A gear motor must be held in line with the axle that it drives, with a shaft coupling between them.

Datum: the axle's line at the drive case's face; x across, y up. The motor's face lies 22.5 mm from this face.

- Motor: 12 mm pilot, 2 mm high; four M2.5 threads on a 17 mm circle, at 45 degrees to x; body 22 mm across.
- Coupling: 19 mm across and 22 mm long, starting 6 mm from the motor's face. The clamp screw of its motor half, 9 mm from that face, must be reached with a key. The other half is clamped to the axle before the drive case is closed.
- Drive case: M3 threads at (14.5, 5) and (-14.5, -5); 3 mm dowels, standing out 5 mm, at (14.5, -5) and (-14.5, 5).
- The part passes through a window 41 mm wide, which reaches 19.7 mm above the axis. A floor lies 11.75 mm below the axis.
- Torque: 0.7 N m at most, in both directions.
- Dry, indoors. Two a robot, 120 a year.

Alignment decides the process: the motor's pilot bore and the dowel holes are cut in one set-up, from 6061-T6 bar.

The part is a bridge, 38 x 22.5 mm and 22.5 mm deep. It leaves 1.5 mm each side in the window and 0.5 mm above the floor. A 21 mm slot runs through from top to bottom, so the coupling turns with 1 mm of room and a key reaches the clamp screw of its motor half. The axle half's screw lies 2.5 mm inside the drive case, where no key reaches it, so it must be tight before the case is closed. Two legs, 8.5 mm wide, remain and take the long M3 screws and the dowels.

The wall at the motor is 3 mm thick. With 2.5 mm screw heads on it, 0.5 mm is left before the coupling, so a thicker wall would soon touch.

The two dowels sit 15.3 mm from the axis and share the torque: 0.7 / (2 × 0.0153) = 23 N each. Their holes are 3.02 mm wide and 7 mm deep, so the mount slides on and comes off again.

The part in CadQuery (millimetres):

```python
"""Motor mount. The origin lies on the axle's line at the motor's face; z runs toward the drive case, whose face is at z = 22.5."""

import math
import cadquery as cq

M3_CLEAR = 3.4
M25_CLEAR = 2.9
HOUSING_W = 82
DOWEL_SLIP = 3.02
MOTOR_W = 59.5
MOTOR_PILOT_D = 12
MOTOR_PCD = 17
MOTOR_SCREWS = [(MOTOR_PCD / 2 * math.cos(a), MOTOR_PCD / 2 * math.sin(a)) for a in (math.radians(45 + 90 * k) for k in range(4))]
MOUNT_LONG, MOUNT_HIGH, MOUNT_WALL, MOUNT_GAP, MOUNT_CORNER = 38, 22.5, 3, 21, 2
MOUNT_THICK = HOUSING_W - MOTOR_W
MOUNT_SCREWS, MOUNT_DOWELS, MOUNT_DOWEL_DEEP = [(14.5, 5), (-14.5, -5)], [(14.5, -5), (-14.5, 5)], 7

mount = (
    cq.Workplane("XY")
    .rect(MOUNT_LONG, MOUNT_HIGH)
    .extrude(MOUNT_THICK)
    .edges("|Z")
    .fillet(MOUNT_CORNER)
    .faces(">Z")
    .workplane(origin=(0, 0, MOUNT_THICK))
    # room for the coupling, open for the key
    .rect(MOUNT_GAP, MOUNT_HIGH)
    .cutBlind(-(MOUNT_THICK - MOUNT_WALL))
    .pushPoints([(0, 0)])
    .hole(MOTOR_PILOT_D)
    .pushPoints(MOTOR_SCREWS)
    .hole(M25_CLEAR)
    .pushPoints(MOUNT_SCREWS)
    .hole(M3_CLEAR)
    .pushPoints(MOUNT_DOWELS)
    .hole(DOWEL_SLIP, MOUNT_DOWEL_DEEP)
)

result = mount
```
